- Release bar of a hand truck's telescopic handle. The user squeezes it up toward the fixed top grip with the fingers of one hand.
- It slides on two aluminium tubes, 12 x 22 mm, long side front to back, 174 mm apart.
- Datum: the line of two 4 mm cross pins, one through each tube, 26 mm long. Each joins this part to a pull rod inside the tube and must stay fast in this part.
- Travel: 8 mm up. The top grip's sockets begin 32.5 mm above the datum at rest; the lower tubes' fittings end 36 mm below it.
- Springs on the rods push it down with 22 N in all at rest and 39 N when squeezed. The pins stop against the tubes at both ends of travel.
- It must not jam when squeezed off-centre.
- Bare hands, rain, cold. 50,000 a year.

The springs ask for 39 N at most, but once the pins stop against the tubes the bar takes all that a hand can give. At 500 N, spread over the middle 85 mm of the 174 mm between the tubes, it bends with 250 x (87 - 21) = 16,500 Nmm. On a section modulus of about 900 mm³ that is 18 MPa, and PP copolymer yields at some 25 MPa, so unfilled PP will do. It must be copolymer, as homopolymer turns brittle in frost. The piece is one moulding: a bar between two sockets.

Jamming decides the sockets. Each is 45 mm tall, so an off-centre squeeze tilts the bar little. Only narrow ribs and a lip at the top touch the tube, with 0.2 mm a side at the lip and, through the draft, 0.57 mm at the foot, which keeps friction low and gives grit somewhere to go. The bar can tilt by (0.18 + 0.57) / 45, about 1 degree, which puts one socket 2.9 mm above the other. Outside they measure 26 x 34 mm. They end 22.5 mm above the pins, so 2 mm is left under the top grip after the 8 mm stroke.

The bar's lower edge is waved for the fingers. Its rear face is closed and rounded; the front is open, with ribs between six cells, which keeps the walls thin and lets the mould draw front to back. A slide forms the two sockets.

The pin holes are drilled across at mid-height after moulding. The pins are pressed in and end flush with the 26 mm sockets.

The part in FreeCAD (millimetres):

```python
"""Second grip. The release bar: it slides on the inner tubes, and squeezed toward the top grip it lifts both rods.

z = 0 is the sockets' foot, 22.5 mm below the line of the pins; +Y points to the load.
"""

import math

import FreeCAD as App
import Part
from FreeCAD import Vector

WALL, RIB, DRAFT = 2.5, 1.6, 1
SIDES = (-1, 1)
UPRIGHT_X = 87
INNER = (12, 22, 360)
TUBE_R = 3
FIT = 0.2
SECOND_SOCKET = (26, 34, 45, 10)
SECOND_GRIP = [(10, 21, 18), (25, 17.5, 30), (41, 21.5, 6), (48, 17.5, 12), (62, 15.5, 25), (87, 2), (87, 42)]
CHEEK, CHEEK_T = [(40, 29, 160), (87, 8), (87, 42)], 1  # the second grip's face, arched over its finger notches
GRIP_T = 26
PIN_D = 4


def outline(corners, z, inset=0):
    """A wire at height z through counterclockwise corners (u, v) or (u, v, radius), moved inward by inset."""
    turns = []
    before, after = corners[-1:] + corners[:-1], corners[1:] + corners[:1]
    for (u0, v0, *_), (u, v, *radius), (u1, v1, *_) in zip(before, corners, after):
        d0 = Vector(u - u0, v - v0, 0).normalize()
        d1 = Vector(u1 - u, v1 - v, 0).normalize()
        k = inset / (1 + d0.dot(d1))
        point = Vector(u - k * (d0.y + d1.y), v + k * (d0.x + d1.x), z)
        if radius:
            r = radius[0] - math.copysign(1, d0.cross(d1).z) * inset
            half = d0.getAngle(d1) / 2
            reach = r * math.tan(half)
            middle = point + (d1 - d0).normalize() * (r / math.cos(half) - r)
            turns.append([point - d0 * reach, middle, point + d1 * reach])
        else:
            turns.append([point])
    edges = []
    for previous, turn in zip(turns[-1:] + turns[:-1], turns):
        edges.append(Part.LineSegment(previous[-1], turn[0]).toShape())
        if len(turn) == 3:
            edges.append(Part.Arc(*turn).toShape())
    return Part.Wire(edges)


def mirrored(corners):
    return [(-u, *rest) for u, *rest in reversed(corners)]


def span(u0, u1, v0, v1, *radius):
    return [(u0, v0, *radius), (u1, v0, *radius), (u1, v1, *radius), (u0, v1, *radius)]


def centred(width, depth, *radius):
    return span(-width / 2, width / 2, -depth / 2, depth / 2, *radius)


def drafted(corners, z0, z1, angle=DRAFT, inset=0, edge=0):
    """The outline extruded from z0 to z1: true size at z = 0, narrowing upward, its top edge rounded."""
    slope = math.tan(math.radians(angle))
    wires = [outline(corners, z, inset + z * slope) for z in (z0, z1)]
    body = Part.makeLoft(wires, True, True)
    if edge:
        top = max(body.Faces, key=lambda face: face.CenterOfMass.z)
        body = body.makeFillet(edge, top.Edges)
    return body


def upright(body):
    """The body turned from the XY plane to the XZ plane, its top toward -Y."""
    return body.rotated(Vector(0, 0, 0), Vector(1, 0, 0), 90)


def rear_edges(body, direction):
    """The edges of the face farthest toward -Y, sorted along the direction."""
    face = min(body.Faces, key=lambda face: face.CenterOfMass.y)
    return sorted(face.Edges, key=lambda edge: edge.CenterOfMass.dot(direction))


def second_grip_bore():
    """Open below, with a lip through which the tube slides."""
    width, depth, height, radius = SECOND_SOCKET
    tube = centred(INNER[0] + 2 * FIT, INNER[1] + 2 * FIT, TUBE_R)
    bore = drafted(centred(width - 2 * WALL, depth - 2 * WALL, radius - WALL), -height, 0, 0.5)
    # ribs ride on the inner tube
    rib = drafted(centred(width, RIB + 0.4), -height, 0, -0.5)
    for s in SIDES:
        bore = bore.cut(rib.translated(Vector(0, s * 13 / 2, 0)))
    bore = bore.cut(drafted(centred(RIB + 0.4, depth), -height, 0, -0.5))
    bore = bore.fuse(drafted(tube, -height, 2 * WALL, 0.5)).removeSplitter()
    return bore.translated(Vector(0, 0, height - WALL))


width, depth, height, radius = SECOND_SOCKET
GRIP_HOLE = (height / 2, PIN_D)
thickness, edge = GRIP_T - 2 * CHEEK_T, 8
shape = [(0, 19, 20)] + SECOND_GRIP + mirrored(SECOND_GRIP)

cheek = upright(drafted(CHEEK + mirrored(CHEEK), 0, GRIP_T / 2))
cheek = cheek.makeFillet(8, [rear_edges(cheek, Vector(0, 0, 1))[-1]])
arch = Vector(0, -GRIP_T, CHEEK[0][1])
cheek = cheek.makeFillet(2.5, [min(cheek.Edges, key=lambda e: (e.CenterOfMass - arch).Length)])

sleeve = upright(drafted(span(-width / 2, width / 2, 0, height), 0, depth / 2))
edges = rear_edges(sleeve, Vector(1, 0, 0))
sleeve = sleeve.makeFillet(radius, [edges[0], edges[-1]])
edges = rear_edges(sleeve, Vector(0, 0, 1))
sleeve = sleeve.makeFillet(1, [edges[0], edges[-1]])
sleeve = sleeve.fuse(sleeve.mirror(Vector(0, 0, 0), Vector(0, 1, 0))).removeSplitter()

# a bar that is ribbed and open toward the load (+Y); "front" is its closed half, at the rear (-Y), and "back" the open one
front = upright(drafted(shape, 0, thickness / 2, edge=edge))
back = upright(drafted(shape, 0, thickness / 2 - 1, edge=1)).rotated(Vector(0, 0, 0), Vector(0, 0, 1), 180)
bar = front.fuse(cheek).fuse(back).removeSplitter()

pitch = (2 * UPRIGHT_X - width + RIB) / 6
cell = upright(drafted(centred(pitch - RIB - 0.6, 3 * height), -thickness / 2, thickness, 0.6))
core = upright(drafted(shape, -thickness / 2, thickness / 2 - WALL, inset=WALL, edge=max(edge - WALL, 1)))
for i in range(6):
    bar = bar.cut(cell.translated(Vector((i - 2.5) * pitch, 0, 0)).common(core))

# two sockets, drilled across at GRIP_HOLE = (height, diameter)
for s in SIDES:
    bar = bar.fuse(sleeve.translated(Vector(s * UPRIGHT_X, 0, 0)))

bore = second_grip_bore()
for s in SIDES:
    pin = Part.makeCylinder(
        GRIP_HOLE[1] / 2,
        width + 2,
        Vector(s * UPRIGHT_X - width / 2 - 1, 0, GRIP_HOLE[0]),
        Vector(1, 0, 0),
    )
    bar = bar.cut(pin).cut(bore.translated(Vector(s * UPRIGHT_X, 0, 0)))

result = bar.removeSplitter()
Part.show(result)
```
